In a PCR instrument three Peltier modules put up to 400 W into this part, averaged over a cycle, and a fan must carry it off. Measure from the middle of the top face, x across.

The modules, 35 x 70 mm, lie on top at x 0 and ±36. M4 screws from below, at y ±22.5 through each, clamp them with 840 N apiece; their washers are 9 mm across. A plastic deck also stands on top, held by M4 screws from below at x ±21 and ±58, y ±47.5, with 8 mm disc springs.

A steel duct holds the part between walls 124 mm apart, with 4.5 mm holes at x ±90, 5 mm below the top. The 120 mm fan's outlet is 62 mm below the top and blows upward. Air leaves at both ends, towards vented walls at x ±123.

A thermostat on the top trips at 80 °C. 1,500 a year.

Long, equal fins ask for an extrusion: 6063, sawn to 200 mm, with the top milled flat for the modules. The fins run along x because the air leaves at the ends, and 23 mm remains there before the vented walls.

There are 16 fins, 40 mm high and 2 mm thick, with 16 x 2 x 40 x 200 mm = 0.26 m² of surface. Most gaps are 4 mm, a tenth of the height, which a die can still form. Four gaps are 12 mm wide, at y ±22 and ±48, so that washers, springs and a driver reach the base. The tips end 12 mm above the fan.

The base is 10 mm thick. It spreads the heat between the modules and leaves 3 mm above and below the M4 threads in its edges. The whole weighs about 1.36 kg and stores 1.2 kJ/K, so ten seconds at 400 W warm it by only 3 K, even without air.

CAD program (build123d, mm):

```python
"""Heat sink."""

from build123d import *

WELL_PITCH = 9
ZONES = [k * 4 * WELL_PITCH for k in (-1, 0, 1)]
CLAMP_Y = 2.5 * WELL_PITCH
CLAMPS = [(x, y) for x in ZONES for y in (-CLAMP_Y, CLAMP_Y)]  # two through each module
CLAMP_HOLE = 4.3
SINK_L, SINK_W, SINK_BASE, FIN_H, FIN_T = 200, 124, 10, 40, 2
FINS = sorted(s * y for s in (-1, 1) for y in (3, 9, 15, 29, 35, 41, 55, 61))  # the wide gaps take the screws
DECK_SCREWS = [(x, y) for x in (-58, -21, 21, 58) for y in (-47.5, 47.5)]
SINK_SCREW_X, SINK_THREAD = 90, 10


def facing(at, way, x_dir=None):
    return Plane(origin=at, x_dir=x_dir, z_dir=way).location


def turned(*outline):
    with BuildPart() as part:
        with BuildSketch(Plane.XZ):
            Polygon(*outline, align=None)
        revolve(axis=Axis.Z)
    return part.part


def sink_section(top=0):
    teeth = [p for y in FINS for p in ((y - FIN_T / 2, -SINK_BASE), (y - FIN_T / 2, -SINK_BASE - FIN_H), (y + FIN_T / 2, -SINK_BASE - FIN_H), (y + FIN_T / 2, -SINK_BASE))]
    return [(-SINK_W / 2, top), *teeth[1:-1], (SINK_W / 2, top)]


with BuildPart() as sink:
    with BuildSketch(Plane.YZ):
        Polygon(*sink_section(), align=None)
    extrude(amount=SINK_L / 2, both=True)
    with Locations(*CLAMPS, *DECK_SCREWS):
        Hole(CLAMP_HOLE / 2, SINK_BASE + 1)
    with Locations(*[facing((x, s * SINK_W / 2, -SINK_BASE / 2), (0, s, 0)) for x in (-SINK_SCREW_X, SINK_SCREW_X) for s in (-1, 1)]):
        add(turned((0, 0), (2, 0), (2, -SINK_THREAD), (1.65, -SINK_THREAD), (1.65, -SINK_THREAD - 2), (0, -SINK_THREAD - 3)), mode=Mode.SUBTRACT)  # M4

result = sink.part
```
